Please design the main part of a transformer core, the part that passes through the coil and returns round both sides. A straight bar of the same steel will close its open end.

Take the coil's centre as datum. The coil former has a 22.6 mm square bore and is 33.0 mm long. With its insulation it reaches 21.9 mm to each side and, between the core's faces, 16.6 mm along the axis. Its tabs reach 19.3 mm along the axis and lie over those faces, from 11.3 mm above and below the axis. Two covers rest on the core's faces, 11.1 mm above and below the axis. Stay within 35 mm of the axis sideways, so that the mounting screws can be reached.

The coil has 752 turns on 120 V, at 50 or 60 Hz. Keep the flux density to about 1.5 T. The joint to the bar must stay tight and must not hum. Cost matters: waste as little sheet as you can. We need 200,000 a year.

Flux sets the section. The tongue is 22.23 mm wide, which leaves 0.37 mm in the bore. The 22.2 mm stack is 43 sheets of 0.5 mm M400-50A, or 478 mm² of steel. At 50 Hz that gives 120 / (4.44 x 50 x 752 x 0.000478) = 1.50 T.

Each outer leg carries half the flux, so it is half as wide, 11.11 mm. The windows are 11.11 x 33.34 mm and clear the insulated coil by 0.3 mm at the side. Two Es stamped face to face leave two pieces of 66.68 x 11.11 mm, which are the closing bars.

The sheets are stamped and interlocked in one progressive die. There are no bolt holes to narrow the flux path. Instead, a weld seam crosses the sheets at each outer joint. This part carries half of each 7 mm notch, 1.1 mm deep. A nib in it melts to form the bead and starts 0.3 mm below the surface.

The part in build123d (millimetres):

```python
"""E stack."""

from build123d import *

CORE_W, STACK = 66.68, 22.2
LEG = CORE_W / 6
WINDOW_L = CORE_W / 2
SEAM_W, SEAM_DEPTH, BEAD_W, BEAD_H = 7, 1.1, 4.5, 0.8  # weld notches across the sheets


def weld_seams():
    """Both sides of the core: a shallow notch over the joint, with the nib that the torch melts into the bead."""
    with BuildSketch() as seams:
        with Locations((CORE_W / 2, -WINDOW_L / 2)):
            Ellipse(SEAM_DEPTH, SEAM_W / 2)
            with Locations((-SEAM_DEPTH, 0)):
                Ellipse(BEAD_H, BEAD_W / 2, mode=Mode.SUBTRACT)
        mirror(about=Plane.YZ)
    return seams.sketch


with BuildPart() as stack:
    with BuildSketch():
        with Locations((0, LEG / 2)):
            Rectangle(CORE_W, WINDOW_L + LEG)
        with GridLocations(3 * LEG, 0, 2, 1):
            Rectangle(LEG, WINDOW_L, mode=Mode.SUBTRACT)
        add(weld_seams(), mode=Mode.SUBTRACT)
    extrude(amount=STACK / 2, both=True)

result = stack.part
```
